The robot's inner arm is a welded box that carries the elbow. I need its side walls, two a robot, 120 a year.

Measure outward from the carriage plate's front and upward from the floor plate's top. The floor plate ends at 438 mm. The deck's underside is at 350.5 mm. The deck reaches 628 mm, but its front corners are cut off from 596. A front plate hangs 115 mm down from the deck at that end. The lower runner blocks' M10 screws have their heads on the carriage plate's front, up to 74 mm up, 2 mm from the wall's inner face and 8 mm from its outer face. The lift motor lies inside, 130 mm square, its axis 165 mm up, from 135 to 420 mm out. It gets warm, and its plugs must be reached. Leads for the valves beside the arm also have to get out through the left wall.

At 2 g each wall takes 1.9 kN m at the carriage and 1.35 kN m about 270 mm out, with 2 kN of shear. That is with the forearm straight out. Swung to the side, it also twists the arm by about 1.8 kN m.

The moment falls toward the elbow, so the wall can lose height there. It is a 10 mm S235 plate, laser-cut and welded to carriage plate, floor, deck and front plate. At the carriage plate its welds have legs of 6 mm. The block screws' heads are 2 mm from the inner face, so an inside weld down to the floor would overlap them by 4 mm, and they couldn't seat. The inside weld therefore starts 80 mm up, clear of the heads. The outside weld runs the full height and passes the heads on its side by 2 mm. The wall is 350.5 mm high at the root. From the floor's end at 438 mm the lower edge slopes up to 150 mm, and the wall ends at 596 mm, where the deck's corners begin.

With the forearm straight out, the bare plate sees 9 MPa at the root (1.9 kN m on 10 x 350 mm). That leaves room for a large window, 225 mm high, beside the motor. It lets heat out and a hand in, and the valve leads pass through it.

Above and below the window 65 and 60 mm remain. There the moment gives 9 MPa and the shear, bending the two strips, about 23 more. With the forearm to the side, the twist adds at most 6.4 kN of shear to one wall (1.8 kN m on walls 280 mm apart, with no help from floor and deck). Its 8.4 kN then bend the strips to about 95 MPa, and its moment, now 1.9 kN m, adds 13. That is 108 MPa, under half of S235's yield of 235, so the window can stay. The window's corners have a 35 mm radius. It has no screw holes.

With the forearm to the side, the root takes 4.2 kN m (1.9 kN m, and 8.4 kN over 0.27 m). The outside weld alone, with a throat of 4.2 mm over 350 mm, would bear that at about 50 MPa, so the inside weld can do without its lowest 80 mm.

The part in FreeCAD (millimetres):

```python
"""Cheek. The part starts at the carriage plate's front and the floor plate's top; outward is -x, upward is +y.

The constants count from the column's axis and the ground."""

import FreeCAD as App
import Part
from FreeCAD import Vector

GRIND = 0.5  # comes off a seating face
SEAT_PLATE = 20 - GRIND
COLUMN = 300
FACE = COLUMN / 2
RAIL_30_HIGH = 42  # profile rail 30, flanged block
SEAT_T = 16 - GRIND
SEAT_FACE = FACE + SEAT_T
BLOCK_FACE = SEAT_FACE + RAIL_30_HIGH
CARRIAGE_FACE = BLOCK_FACE + SEAT_PLATE
CHEEK_T = 10
DECK_TOP, DECK_NOSE, DECK_CUT = 1355, 855, 32
DECK_Z = DECK_TOP - SEAT_PLATE
FLOOR_Z, FLOOR_T, FLOOR_END = 973, 12, 665
CHEEK_END, CHEEK_KNEE = DECK_NOSE - DECK_CUT, 1135
WINDOW, WINDOW_CORNER = [(-430, 1270), (-340, 1110), (-385, 1045), (-590, 1045), (-668, 1125), (-668, 1270)], 35


def plate(points, corner=0):
    wire = Part.makePolygon([Vector(x, y, 0) for x, y in points + points[:1]])
    shape = Part.Face(wire).extrude(Vector(0, 0, CHEEK_T))
    if corner:
        shape = shape.makeFillet(corner, [e for e in shape.Edges if e.BoundBox.ZLength > CHEEK_T / 2])
    return shape


low = FLOOR_Z + FLOOR_T
# Fillet welds to the carriage plate, legs of 6: outside over the full height, inside from 80 up, clear of the block screws' heads
cheek = plate([(-CARRIAGE_FACE, low), (-CARRIAGE_FACE, DECK_Z), (-CHEEK_END, DECK_Z), (-CHEEK_END, CHEEK_KNEE), (-FLOOR_END, low)])
cheek = cheek.cut(plate(WINDOW, WINDOW_CORNER))

result = cheek.translated(Vector(CARRIAGE_FACE, -low, 0))
Part.show(result)
```
